The air dispenser of a coating robot is a box on the robot's column. Its chassis holds all the devices, and a 1.2 mm sheet cover, 84 mm wide, 170 deep and 228 high outside, wraps its top, bottom and outer side.

Measure from the lower front corner on the column side: out from the column, back and up. M3 screws enter through top and bottom at 58 out, 10 and 160 back; the lower ones also hold the box in its cradle. A stay takes one M3 screw in the back at 9 out, 96 up. The operator's side needs openings for a snap-in timer, 25 × 58 mm, a snap-in selector, 15 × 30, a regulator, 30.3, a gauge, 41, a button, 16.2, an ejector, 12.2, and a lamp, 6.2. The back takes an 8.2 mm socket and two 12.2 mm air fittings. A valve inside has two M3 screws 18 mm apart. 200 a year.

Since the cover closes three sides, the chassis needs only the other three: front, back and the wall toward the column. That is a U of 1.2 mm DC01, laser-cut, bent and powder coated. With the cover off, the hoses, wires and inside nuts can be reached from the open side.

Laser cutting makes all the openings in one pass. The snap-in windows have 0.3 mm corners for the square bodies of timer and selector. These two sit side by side at the top, the regulator and gauge below them, and the button and ejector at the bottom.

Four tabs, 24 mm wide and 17 deep, fold in at the top and bottom of front and back. Pressed-in M3 nuts in them take the cover's and cradle's screws, and a fifth nut in the back takes the stay. The panels' edges stay 0.3 mm clear of the cover's inside, so it slides on. The valve screws to the wall by the column.

CAD program (CadQuery, mm):

```python
"""Dispenser chassis, placed as on the robot: the box's lower front corner on the column side is at (-282, -55, 404); out from the column is -x, back is +y, up is +z."""

import cadquery as cq

CLEAR = {3: 3.4, 4: 4.5, 5: 5.5, 6: 6.6}
THIN = 1.2
EDGE_BREAK = 0.3  # brushed on at the bench, where a piece is too large for the tumbler
CLINCH_HOLE = {3: 4.2, 4: 5.4}

LAMP_HOLE = 6.2
BUTTON_HOLE = 16.2
SNAP_CORNER = 0.3
M12_HOLE = 12.2
M8_HOLE = 8.2
BOX_X, BOX_Y, BOX_Z, BOX_SCREW_X, BOX_SCREW_IN = (-366, -282), (-55, 115), (404, 632), -340, 10
BOX_STAY = (-291, BOX_Y[1], 500)
TIMER_AT, WHEELS_AT, REGULATOR_AT, BOX_LAMP_AT = (-334.5, 591), (-302, 590), (-322, 524), (-293, 505)
GAUGE_AT, SHOT_AT, VACUUM_AT = (-321, 465), (-333, 424), (-304, 424)
TIMER_CUT, WHEELS_CUT, REGULATOR_HOLE, GAUGE_HOLE = (25, 58), (15, 30), 30.3, 41
BOX_PORTS = ((-345, 480), (-345, 440), (-310, 470))  # 24 V and trigger, air in, air out
VALVE_AT, VALVE_HOLES = (60, 500), 9


def folded(plane, t, depth, width, length):
    """A channel of sheet t thick: its web lies on the plane's y axis, its flanges reach out along x."""
    inside, outside, half = t, 2 * t, width / 2
    return (
        cq.Workplane(plane)
        .moveTo(depth, -half)
        .lineTo(outside, -half)
        .tangentArcPoint((-outside, outside))
        .lineTo(0, half - outside)
        .tangentArcPoint((outside, outside))
        .lineTo(depth, half)
        .lineTo(depth, half - t)
        .lineTo(outside, half - t)
        .tangentArcPoint((-inside, -inside))
        .lineTo(t, outside - half)
        .tangentArcPoint((inside, -inside))
        .lineTo(depth, t - half)
        .close()
        .extrude(length)
    )


def break_edges(sheet, t, edge):
    """Breaks the outline, slots and windows of a sheet piece, t thick, on both of its faces."""
    skins = [f for f in sheet.faces().vals() if f.Area() > t * sum(e.Length() for e in f.Edges()) / 2]
    rims = [e for f in skins for e in f.Edges()]
    return sheet.newObject([e for e in rims if sum(e.isSame(other) for other in rims) == 1]).chamfer(edge)


BOX_SCREWS_Y = (BOX_Y[0] + BOX_SCREW_IN, BOX_Y[1] - BOX_SCREW_IN)

(left, right), (front, rear), low, top = BOX_X, BOX_Y, BOX_Z[0] + THIN, BOX_Z[1] - THIN
mid_y, mid_z = (front + rear) / 2, (low + top) / 2

# Column side with the front and rear walls
chassis = folded(
    cq.Plane(origin=(right, mid_y, low + 0.3), xDir=(-1, 0, 0), normal=(0, 0, 1)),
    THIN,
    right - left - THIN - 0.3,
    rear - front,
    top - low - 0.6,
)
chassis = chassis.edges("|Y and <X").fillet(4)

# Screw tabs, with relief slots beside their bends
chassis = chassis.cut(
    cq.Workplane("XY", origin=(BOX_SCREW_X, mid_y, 0))
    .pushPoints([cq.Vector(0, 0, low + 2), cq.Vector(0, 0, top - 2)])
    .box(28, rear - front, 4)
)
for y, inward in ((front, 1), (rear, -1)):
    plane = cq.Plane(origin=(BOX_SCREW_X - 12, y, mid_z), xDir=(0, inward, 0), normal=(1, 0, 0))
    chassis = chassis.union(folded(plane, THIN, 17, top - low, 24))

# Windows in the front
front_plane = cq.Workplane("XZ", origin=(0, front, 0))
for at, size in ((TIMER_AT, TIMER_CUT), (WHEELS_AT, WHEELS_CUT)):
    window = cq.Sketch().rect(*size).vertices().fillet(SNAP_CORNER)
    chassis = chassis.cut(front_plane.center(*at).placeSketch(window).extrude(-THIN))

chassis = break_edges(chassis, THIN, EDGE_BREAK)

# Round holes stay as cut
chassis = chassis.cut(
    cq.Workplane("XY", origin=(0, 0, top))
    .pushPoints([(BOX_SCREW_X, y) for y in BOX_SCREWS_Y])
    .circle(CLINCH_HOLE[3] / 2)
    .extrude(low - top)
)
for at, d in (
    (REGULATOR_AT, REGULATOR_HOLE),
    (GAUGE_AT, GAUGE_HOLE),
    (BOX_LAMP_AT, LAMP_HOLE),
    (SHOT_AT, BUTTON_HOLE),
    (VACUUM_AT, M12_HOLE),
):
    chassis = chassis.cut(front_plane.center(*at).circle(d / 2).extrude(-THIN))

rear_plane = cq.Workplane("XZ", origin=(0, rear, 0))
for at, d in zip(
    (*BOX_PORTS, (BOX_STAY[0], BOX_STAY[2])),
    (M8_HOLE, M12_HOLE, M12_HOLE, CLINCH_HOLE[3]),
):
    chassis = chassis.cut(rear_plane.center(*at).circle(d / 2).extrude(THIN))

chassis = chassis.cut(
    cq.Workplane("YZ", origin=(right, 0, 0))
    .pushPoints([(VALVE_AT[0], VALVE_AT[1] - VALVE_HOLES), (VALVE_AT[0], VALVE_AT[1] + VALVE_HOLES)])
    .circle(CLEAR[3] / 2)
    .extrude(-THIN)
)

result = chassis
```
